Two of these gears, side by side on a swinging acetal lever, pass the drive of a toy robot to its axle when it reverses. Each turns on a fixed 3 mm pin, between the lever's face (datum) and a keeper rib 6.1 mm above it. All gears are module 0.8 with a 20° pressure angle. The first idler meshes with a 16-tooth acetal gear at 11.2 mm centres, whose teeth stand from 0.1 to 6.4 mm; the two idlers mesh at 9.6 mm; the second drives a 28-tooth acetal gear at 16.0 mm, whose teeth end at 4.3 mm. They turn at about 70 rpm, unlubricated, and a tooth carries up to 15 N when a wheel is held. One design must serve both places and either way up. Yearly need: 120,000.

The centre distances fix 12 teeth. Nylon runs well dry against the acetal gears; only the two idlers meet like on like.

The gear is 5.7 mm long over its hub, which leaves 0.4 mm of end play. The toothed part is 0.5 mm lower on each side, so only a 4.6 mm hub ring rubs on lever or rib. A moulding gate at the root of a tooth then stays clear of both, whichever way up the child fits it.

The 28-tooth gear overlaps the teeth by 3.6 mm. At 15 N the root stress is about 15 / (3.6 × 0.8 × 0.245) = 21 MPa, which nylon bears.

The bore is 3.1 mm, with a lead-in at both ends. The gear is too small to need a web, so it stays solid. A three-plate mould places the gate on the face.

CAD program (CadQuery, mm):

```python
"""Reverse idler. The lever's face, the brief's datum, lies at z = 4.7; the gear is drawn midway in its end play."""

from math import acos, cos, degrees, pi, radians, sin, tan
import cadquery as cq


def polar(radius, angle):
    return radius * cos(radians(angle)), radius * sin(radians(angle))


WALL = 1.6
GATE_SINK = 0.5  # a gate that another piece passes lies this far below the face
DRAFT = 0.7
MOUTH = 0.3
COARSE = 0.8
REVERSE_TEETH = 12
ADDENDUM = 1.05
DEDENDUM = 1.3
BACKLASH = 0.14
GEAR_PIN = 3
IDLER_LEVELS = (4.9, 10.6)


def toothed(plane, teeth, module=COARSE):
    """A spur gear of 20 degrees with a tooth on +X; each flank is one arc through three points of its involute."""
    pitch = module * teeth / 2
    base, root, tip = pitch * cos(radians(20)), pitch - DEDENDUM * module, pitch + ADDENDUM * module

    def half(r):
        press = acos(min(base / r, 1))
        return degrees((pi / 2 - BACKLASH) / teeth + tan(radians(20)) - radians(20) - tan(press) + press)

    outline = plane.moveTo(*polar(root, -half(root)))
    for k in range(teeth):
        at = 360 * k / teeth
        if k:
            outline = outline.lineTo(*polar(root, at - half(root)))
        outline = (
            outline
            .threePointArc(polar(pitch, at - half(pitch)), polar(tip, at - half(tip)))
            .lineTo(*polar(tip, at + half(tip)))
            .threePointArc(polar(pitch, at + half(pitch)), polar(root, at + half(root)))
        )
    return outline.close()


def make_reverse_idler():
    """Runs on the ends of its hub, which keep the gate clear of lever and keeper rib either way up"""
    low, high = IDLER_LEVELS
    end = (GEAR_PIN + WALL) / 2
    foot = end + GATE_SINK * tan(radians(DRAFT))

    gear = toothed(cq.Workplane("XY", origin=(0, 0, low + GATE_SINK)), REVERSE_TEETH).extrude(high - low - 2 * GATE_SINK)
    hub = (
        cq.Workplane("XZ")
        .polyline([
            (0, low),
            (end, low),
            (foot, low + GATE_SINK),
            (foot, high - GATE_SINK),
            (end, high),
            (0, high),
        ])
        .close()
        .revolve(360, (0, 0), (0, 1))
    )
    return (
        gear.union(hub)
        .faces(">Z").workplane().hole(GEAR_PIN + 0.1)
        .faces("<Z or >Z").edges(cq.selectors.RadiusNthSelector(0)).chamfer(MOUTH)
    )


result = make_reverse_idler()
```
